A servo opens the granule gate of a drone's spreader, and this gear joins the two. Heights are from the tip of the servo's spline, which points down; up is positive.

The spline has 25 teeth, 5.9 mm outside, with an M3 thread in its end. The servo's collar begins at 3.8. The gate is a toothed disc of module 1 with 76 teeth, lying from −2.9 to 1.1, and its axis is 56 mm from the servo's. The floor of the gear pocket is at −3.2, with a hole for a screw head. The pocket's roof is at 1.4, open round the servo's axis for 14 mm.

The gate needs 60° of travel; the servo has 180° and gives 2 N·m at most. Fertiliser dust gets into the teeth, and the drone is rinsed daily. We build 150 a year.

The centre distance settles the teeth: 2 × 56 − 76 leaves 36 at module 1. The servo then turns 127° for the gate's 60°, well inside its range, and more than doubles its torque at the gate.

Damp fertiliser attacks plain steel, so I use stainless 303, which also cuts well. The blank is turned, the spline socket, which is blind, cut with a rotary broach, and the teeth hobbed. At 2 N·m a tooth carries 2 / 0.018 = 111 N over a 4 mm face, the same width as the gate. A little backlash leaves room for dust.

An 11 mm hub stands 2 mm above the teeth, through the pocket's opening, and gives the spline 2.3 mm of grip. It stops 0.7 mm short of the servo's collar. Below the socket a 2.9 mm web, with a 3.2 mm hole, takes the screw that holds the gear on.

Without a relief at the socket's bottom, the broach's chips would stay attached there and keep the spline off the web. So a groove is turned there before broaching, 6.2 mm across and 0.8 mm high, in which the chips come free. It takes 0.8 of the socket's 3.1 mm; on the 2.3 mm that are left, the spline's teeth press with about 50 MPa at 2 N·m, which a metal spline bears easily.

The model, in CadQuery:

```python
"""Pinion. z = 0 is its underside, 2.9 mm below the tip of the servo's spline; z points up."""

import math
import cadquery as cq

MODULE = 1
PINION_TEETH = 36
GATE_T = 4
BACKLASH = 0.3
HOBBY_SERVO_SPLINE = 5.9  # output spline's outer diameter
HOBBY_SERVO_TEETH = 25  # spline teeth


def turned(angle, x, y=0):
    """The point x, y turned about the vertical axis."""
    c, s = math.cos(math.radians(angle)), math.sin(math.radians(angle))
    return (x * c - y * s, x * s + y * c)


def gear_outline(teeth):
    """Involute teeth, 20 degrees, with a tooth on +x."""
    pitch, press = MODULE * teeth / 2, math.radians(20)
    base, root, tip = pitch * math.cos(press), pitch - 1.25 * MODULE, pitch + MODULE
    involute = lambda r: math.tan(a := math.acos(min(base / r, 1))) - a
    half = lambda r: math.degrees((math.pi * MODULE - BACKLASH) / (4 * pitch) + involute(pitch) - involute(r))
    radii = (root, pitch - 0.6 * MODULE, pitch, pitch + 0.5 * MODULE, tip)
    return [turned(k * 360 / teeth + s * half(r), r) for k in range(teeth) for s, run in ((-1, radii), (1, radii[::-1])) for r in run]


PINION_HUB, PINION_H, PINION_WEB, PINION_TURN, SPLINE_CORE = 11, 6, 2.9, 180 / PINION_TEETH, 5.4
SPLINE_RELIEF = (6.2, 0.8)  # diameter and height of the groove that frees the broach's chips


def spline_corners():
    """Socket for the standard servo's spline of 25 teeth."""
    step, crest, core = 360 / HOBBY_SERVO_TEETH, HOBBY_SERVO_SPLINE / 2 + 0.03, SPLINE_CORE / 2
    return [turned(90 - PINION_TURN + k * step, r, side) for k in range(HOBBY_SERVO_TEETH) for r, side in ((crest, -0.14), (core, -0.12), (core, 0.12), (crest, 0.14))]


web = cq.Workplane("XY").workplane(offset=PINION_WEB)

pinion = (
    cq.Workplane("XY")
    .polyline(gear_outline(PINION_TEETH)).close()
    .extrude(GATE_T)
    .union(cq.Workplane("XY").circle(PINION_HUB / 2).extrude(PINION_H))
    .cut(web.polyline(spline_corners()).close().extrude(PINION_H))
    .cut(web.circle(SPLINE_RELIEF[0] / 2).extrude(SPLINE_RELIEF[1]))
    .cut(cq.Workplane("XY").circle(3.2 / 2).extrude(PINION_H))
)

result = pinion
```
